A pool robot's four wheels each run on a fixed axle, 120,000 a year in all. The axle is held in a 9.9 mm bore in an ABS boss about 16 mm across; the boss's face is the datum, and the bore goes at least 20 mm deep. Outward from it, the wheel's two plastic bushes have bores of 10.15 mm and together span 2.3 to 32.8 mm. A washer 15 mm across and 1.2 mm thick, with an M5 x 10 screw, keeps the wheel on. The worst load is 200 N, when the robot is put down on one corner full of water; it acts 22.5 mm out. The axle stands in chlorinated water with sand.

At the boss's face the bending is 200 x 22.5 = 4,500 N mm. A 10 mm shaft sees 46 MPa there, little for 316, so the plastic decides the length. With a 20 mm tail the pressure at the bore's mouth is 200 / (10 x 20) x (4 + 6 x 22.5 / 20) = 11 MPa. A 10 mm tail would give 35 MPa, close to where ABS yields.

A collar 14 mm across and 2 mm thick stops the axle on the boss and gives the inner bush a steel face, with 0.3 mm of play. The outer end is at 33.2 mm, 0.4 mm past the bushes, so the washer clamps on steel and the wheel stays free. The M5 thread is 11 mm deep for 8.8 mm of screw, and its hole ends well short of the highly bent root.

Heading the collar from 10 mm wire saves turning the whole length down from 14 mm bar.

The model, in FreeCAD:

```python
"""Stub axle."""

import FreeCAD as App
import Part
from FreeCAD import Vector

AXLE_D = 10
AXLE_TAIL = 20
COLLAR_D = 14
COLLAR_LENGTH = 2
AXLE_LENGTH = 33.2


def section(*corners):
    """Half a section through the z axis, as (radius, z) corners."""
    points = [Vector(r, 0, z) for r, z in corners]
    return Part.Face(Part.makePolygon(points + points[:1]))


AXLE_TAP_DEPTH = 11


def make_stub_axle():
    r, end, collar = AXLE_D / 2, AXLE_LENGTH, COLLAR_D / 2
    profile = section((0, -AXLE_TAIL), (r - 0.5, -AXLE_TAIL), (r, 0.5 - AXLE_TAIL), (r, 0), (collar, 0), (collar, COLLAR_LENGTH), (r, COLLAR_LENGTH), (r, end - 0.5), (r - 0.5, end),
                      (2.5, end), (2.5, end - AXLE_TAP_DEPTH), (2.1, end - AXLE_TAP_DEPTH), (2.1, end - AXLE_TAP_DEPTH - 3), (0, end - AXLE_TAP_DEPTH - 3))
    return profile.revolve(Vector(0, 0, 0), Vector(0, 0, 1), 360)


result = make_stub_axle()
Part.show(result)
```
